At the top left of the robot's tower three covers meet and leave a hole. Close it; 60 a year.

Datum: centre plane, wheel axis (positive toward the lift) and floor. The white shell, 3 mm thick, ends at 1,398 mm in height; its outer face is about 218 mm from the centre plane, and it runs back to −18. The dark rear shell's flat top falls outward by 1.5 degrees, from 1,409 mm in height at 124 mm from the centre plane to 1,407.5 mm at 185, where its edge rounds off; it reaches forward to −45. The cowl's rear wall stands at −62 and rises to 1,446 mm. Ahead of that wall, the cowl's side is 190 mm from the centre plane, which leaves a gap of some 23 mm to the white shell, from −62 to −122, where a ledge under the cowl's slanted edge takes over. The corner between that side and the rear wall has a 12 mm radius, and the cowl's lower edge lies at 1,396 mm. Behind the rear wall the cowl runs on as a tail, 123 mm from the centre plane, back to 19. The mast moves within 119 mm of the centre plane, from 24 backward.

Dust falls from above, and people rest a hand there. It should look like part of the white shell.

It is a small filler between three formed covers, each with its own tolerance, so I print it in PA12, then fill and paint it white.

The main piece is an angle 43 mm long, from −61 to −18. Its top lies at 1,425 mm and reaches from the white shell's face inward to 124 mm, just over 1 mm short of the cowl's tail. It is solid, 14.5 mm thick, so a hand cannot bend it, and it stays 1.4 to 3 mm above the dark shell's flat top. The outer leg, 6 mm thick, comes down to the white shell's edge and carries on its face; the corner between has a 24 mm radius.

A tab reaches 14 mm down inside the white shell and gives the glue its area. It runs on forward to −120, 3 to 5 mm thick, and is glued to the white shell all along. There it carries a 3 mm strip, which lies just below the shell's edge and closes the gap beside the cowl to within about 2 mm.

The strip needs that long tab. On a tab that ended at −58 it would hang by a neck of only 3.2 by 3 mm. A finger's 20 N halfway along it, 31 mm from the neck, would give 620 N mm and about 130 MPa; PA12 breaks near 48. Held along its whole outer side, the strip is weakest where it reaches farthest inward, 34 mm from the tab: 20 N at that tip gives 680 N mm, and 23 MPa over a width of 20 mm.

The strip too runs on to −120. If it ended at −116, a slot 6 mm wide would stay open to dust before the cowl's ledge at −122; the 2 mm left let the cowl come down past it.

At the cowl's rounded rear corner a straight strip would leave a hole up to 7 mm wide open to dust. So from −76 to −56 the strip reaches inward to 177 mm. The top of that piece lies at 1,395 mm, so that it passes 1 mm under the cowl.

CAD program (CadQuery, mm):

```python
"""Left wing cap."""

import math
import cadquery as cq

WALL = 3
SEAM_Z = 431
WING_Z = 1398
SHELL_TOP = 1410
CAP_TOP = 1425
CORNER_R, SIDE_Y, DRAFT = 100, -160, 1
FRONT_ROWS = [(SEAM_Z, 263, -347), (630, 258, -347), (830, 250, -342), (1030, 239, -331), (1230, 227, -313), (1430, 214, -290)]  # z, half width, front
BASE_HALF = FRONT_ROWS[0][1]
SWOOP = (-320, 1167), (-119, WING_Z)  # y, z: the slanted top edge of the white shell
WING_EDGE = [(-18, WING_Z), (-128, 1205), (-152, 835), (-163, 520), (-161, SEAM_Z)]
TAB_Z = 80
SHELL_IN = 124
COWL_HALF = (202, 188)
COWL_REAR = -62


def tan(degrees):
    return math.tan(math.radians(degrees))


def block(x, y, z):
    return cq.Workplane(origin=(min(x), min(y), min(z))).box(
        abs(x[1] - x[0]), abs(y[1] - y[0]), abs(z[1] - z[0]), centered=False
    )


def front_plan(z, half, front, inset, back=70):
    lean = lambda y: half - inset + (y - SIDE_Y) * tan(DRAFT)
    y0, y1 = front + inset, back + inset
    corners = [(lean(y0), y0, z), (lean(y1), y1, z), (-lean(y1), y1, z), (-lean(y0), y0, z)]
    outline = cq.Wire.makePolygon(corners, close=True)
    front_corners = sorted(outline.Vertices(), key=lambda v: v.Y)[:2]
    return outline.fillet2D(CORNER_R - inset, front_corners)


def tower_skin(inset=0):
    return cq.Workplane(obj=cq.Solid.makeLoft([front_plan(*row, inset) for row in FRONT_ROWS]))


def side_point(s, y):
    """A point on a side wall with 1 degree of draft; only its x serves here, to place the cap's outer face."""
    return cq.Vector(s * (BASE_HALF + (y - SIDE_Y) * tan(DRAFT)), y, TAB_Z)


def make_wing_cap():
    edge = side_point(1, -40).x - BASE_HALF + 216
    front = SWOOP[1][0] - 1  # 2 short of the cowl's ledge
    tab = (
        block((edge - 6, edge), (COWL_REAR + 4, -32), (WING_Z - 14, WING_Z + 2))
        .union(block((edge - 7, edge), (front, COWL_REAR + 6), (WING_Z - 14, WING_Z - 2)))  # carries the strip, glued to the white shell all along
        .union(block((COWL_HALF[1] + 4, edge + 5), (front, COWL_REAR + 6), (WING_Z - 5, WING_Z - 2)))  # closes the gap beside the cowl
        .union(block((COWL_HALF[1] - 11, COWL_HALF[1] + 12), (COWL_REAR - 14, COWL_REAR + 6), (WING_Z - 6, WING_Z - 3)))  # passes under the cowl's rounded corner
        .intersect(tower_skin(WALL + 0.1))
    )

    rear = WING_EDGE[0][0]
    length = rear - COWL_REAR - 1
    middle = rear - length / 2
    cap = (
        cq.Workplane("XZ", origin=(0, rear, 0))
        .polyline([
            (edge, WING_Z + 0.1),
            (edge - 1, CAP_TOP),
            (SHELL_IN, CAP_TOP),
            (SHELL_IN, SHELL_TOP + 0.5),
            (edge - 6, SHELL_TOP + 0.5),
            (edge - 6, WING_Z + 0.1),
        ])
        .close()
        .extrude(length)
        .edges(cq.selectors.NearestToPointSelector((edge - 1, middle, CAP_TOP)))
        .fillet(24)
        .edges(cq.selectors.NearestToPointSelector((edge - 6, middle, SHELL_TOP + 0.5)))
        .fillet(11)
    )
    return cap.union(tab)


part = make_wing_cap()

result = part.mirror("YZ")
```
